- Closes the open end of a drone's landing runner and keeps its sawn edge off hands, car seats and turf.
- Mates with a 7.94 mm tube; datum is the tube's end face.
- A foot joint starts 9.5 mm back from that face.
- The ground is 6 mm below the tube's axis, and the foot joint should touch it first.
- Pushed on by hand, with no tool, and must stay on when dragged through grass.
- 4,000 a year.

It has to grip by itself and be soft to the touch, which a small cap moulded in TPE does in one shot.

The bore is 7.6 mm, 0.34 mm under the tube, so the rubbery wall stretches and holds. It is 9 mm deep and stops 0.5 mm short of the foot joint. A 0.3 mm chamfer at the mouth starts it on the tube.

Outside, it tapers from 11.2 mm at the mouth to 10.8 mm, which is the draft that lets it leave the mould. The largest radius is 5.6 mm as moulded and 5.7 mm once the tube has stretched it, so it clears flat ground by 0.3 mm and the foot joint takes the weight. The closed end is 2 mm thick over the sawn edge, and its rim is rounded by 2.5 mm to slide over grass. The side wall of 1.6 to 1.8 mm is nearly even, so it cools evenly.

The part in CadQuery (millimetres):

```python
"""Skid end."""

import cadquery as cq

LEAD_IN = 0.3
CAP_D, CAP_L, CAP_END, CAP_BORE = 11, 11, 2, 7.6

cap = (
    cq.Workplane("XZ")
    .polyline([
        (0, CAP_END - CAP_L),
        (CAP_D / 2 + 0.1, CAP_END - CAP_L),
        (CAP_D / 2 - 0.1, CAP_END),
        (0, CAP_END),
    ])
    .close()
    .revolve(360, (0, 0, 0), (0, 1, 0))
    .faces(">Z").edges().fillet(2.5)
    .cut(cq.Workplane("XY").circle(CAP_BORE / 2).extrude(-CAP_L))
    .faces("<Z").edges(cq.selectors.RadiusNthSelector(0)).chamfer(LEAD_IN)
)

result = cap
```
